We need the seal between the open top of a robot's steel body and its lid. The body measures 644 x 420 mm over its walls. Its rim is turned inwards and lies flat from 4 to 24 mm inside the walls' outer faces, all the way round.

The lid rests on eight lugs outside the walls, which hold it 3.2 mm above the rim. Between lugs it may bow up by another 0.5 mm. Its screws stand outside the walls too.

The robot works outdoors in rain and dust, and IP55 is the aim. The lid comes off for service, so the seal must recover. Quantity: 100 a year.

The gap is set by the lugs, so the seal only has to fill it softly. I use closed-cell foam 5 mm thick. At 3.2 mm it is squeezed by 36%, and where the lid bows up to 3.7 mm it still keeps 26%.

The band is 10 mm wide and runs from 9 to 19 mm inside the walls. That leaves 5 mm of flat rim on each side, so a seal laid slightly off stays on the metal. No screw passes through it, so it needs no holes.

It is laser cut from sheet as one closed ring, 626 x 402 mm. A strip would need a butt joint, and that is where water gets in. The corners have radii of 15 mm outside and 5 mm inside about the same centre, which keeps the width at 10 mm round the bend.

The model, in OpenSCAD:

```openscad
// Lid seal.

$fn = 96;

tub_half = 210;
tub_front = -313;
tub_rear = 331;

// foam: as cut, width, its middle from the walls
thick = 5;
width = 10;
middle = 14;

eps = 0.01;

module tub_plan(inset, radius) {
    x0 = tub_front + inset;
    x1 = tub_rear - inset;
    y = tub_half - inset;
    offset(r = radius)
        translate([x0 + radius, -y + radius])
            square([x1 - x0 - 2 * radius, 2 * (y - radius)]);
}

difference() {
    linear_extrude(thick)
        tub_plan(middle - width / 2, 5 + width);
    translate([0, 0, -eps])
        linear_extrude(thick + 2 * eps)
            tub_plan(middle + width / 2, 5);
}
```
